Two 2 mm aluminium plates form the body of a drone. Between the arms they need ties that keep them at their distance, so that the upper one can't bow when the arms push on it.

Requirements, from a datum on the tie's axis at the lower plate's inner face:

- The upper plate's inner face is at 56 mm.
- Both plates have a 4.5 mm hole on the axis, for M4 screws put in from outside. The screws reach up to 8 mm past the plate.
- At four of the places the upper screw also holds a strap over the gas cylinders. It pulls with about 40 N on the rebound from a hard landing.
- Electric leads pass 7 mm from the axis, so nothing may stand more than 6 mm from it.
- Outdoor use, with some damp.
- 480 a year.

A round bar with a thread in each end does the whole job. I saw 8 mm 6061-T6 bar to 56 mm, tap both ends M4 in a jig, tumble it and anodise it with the threads masked.

The diameter sits between two limits. The leads allow 12 mm at most, and an M4 thread needs metal round it: 8 mm leaves 2 mm of wall. The threads are 10 mm deep, so a screw that reaches in 8 mm clamps the plate before it bottoms.

Strength isn't the question. 40 N on the 38 mm² left round the thread is about 1 MPa. What counts is the length, because all the ties share one pair of plates. Both ends are alike, so the piece can't be fitted the wrong way round.

The part in CadQuery (millimetres):

```python
"""Frame spacer."""

import cadquery as cq

FRAME_GAP = 56
SPACER_D = 8
SPACER_THREAD = 10


def make_frame_spacer():
    return (
        cq.Workplane("YZ")
        .circle(SPACER_D / 2)
        .extrude(FRAME_GAP)
        .faces("<X")
        .workplane()
        .hole(4, SPACER_THREAD)
        .faces(">X")
        .workplane()
        .hole(4, SPACER_THREAD)
    )


result = make_frame_spacer()
```
